- A crank on a small gearmotor; through a track roller it presses a spring-loaded plate down.
- Datum: motor shaft's axis, and the shaft's free end as 0, positive toward the motor.
- Shaft: 12 mm, with a flat over its last 12 mm.
- Roller: 19 mm across, on an 8 mm threaded stud 20 mm long, running on the side away from the motor. Its nut is 6.8 mm high.
- Half a turn must lower the plate by 50 mm. At home, with the roller on top, the roller must stand 3 mm clear of the plate.
- The plate pushes back with 81 N at the top and 123 N at the bottom.
- An 8 mm inductive sensor must see the home position. Its face is at +13.5, its axis 41 mm above the shaft; it sees steel within 3 mm.
- Motor: 3.8 N·m rated, 7 N·m peak.
- 240 a year.

Half a turn has to cover the 50 mm stroke and the 3 mm gap, so the roller sits at (50 + 3) / 2 = 26.5 mm from the shaft. The worst torque is then below 123 N × 26.5 mm = 3.3 N·m before friction, inside the motor's 3.8.

A flat lever does the job. I laser-cut it from 12 mm C45, then ream the 12 mm and 8 mm holes. The thickness matches the shaft's flat and leaves 8 mm of the roller's stud for its nut.

Round the shaft it is 32 mm wide. An M6 set screw comes in from the side through 10 mm of metal and bears on the flat.

Beyond the roller the lever narrows to a finger 10 mm wide that reaches 48 mm from the shaft. At home it stands in front of the sensor with a 1.5 mm gap, so no separate target is needed. The outline's corners are rounded by 3 mm.

The part in build123d (millimetres):

```python
"""Cam."""

from build123d import *

X = Vector(1, 0, 0)


def seats(points, way):
    """Places of screws or holes whose heads look along way."""
    return [Plane(origin=p, z_dir=way).location for p in points]


STROKE = 50
ROLLER_CLEAR = 3
CAM_THROW = (STROKE + ROLLER_CLEAR) / 2
CAM_T = 12
CAM_BORE = 12
CAM_HUB = 16
FINGER_R = 48
FINGER_W = 10
FOLLOWER_STUD = 8


def mirrored(points):
    """The right half of an outline, closed by its left half."""
    return [*points, *[(-x, y) for x, y in reversed(points)]]


def holes(places, d, depth):
    with Locations(*places):
        Hole(d / 2, depth)


with BuildPart() as cam:
    with BuildSketch() as plan:
        Polygon(*mirrored([(CAM_HUB, -12), (CAM_HUB, 8), (10, CAM_THROW + 4), (FINGER_W / 2, CAM_THROW + 10), (FINGER_W / 2, FINGER_R)]), align=None)
        fillet(plan.vertices(), 3)
    extrude(amount=CAM_T)
    with Locations((0, 0, CAM_T)):
        CounterSinkHole(CAM_BORE / 2, CAM_BORE / 2 + 0.5, counter_sink_angle=90)
    holes([Pos(0, CAM_THROW, 0)], FOLLOWER_STUD, CAM_T)
    holes(seats([(CAM_HUB, 0, CAM_T / 2)], X), 6, CAM_HUB)

result = cam.part
```
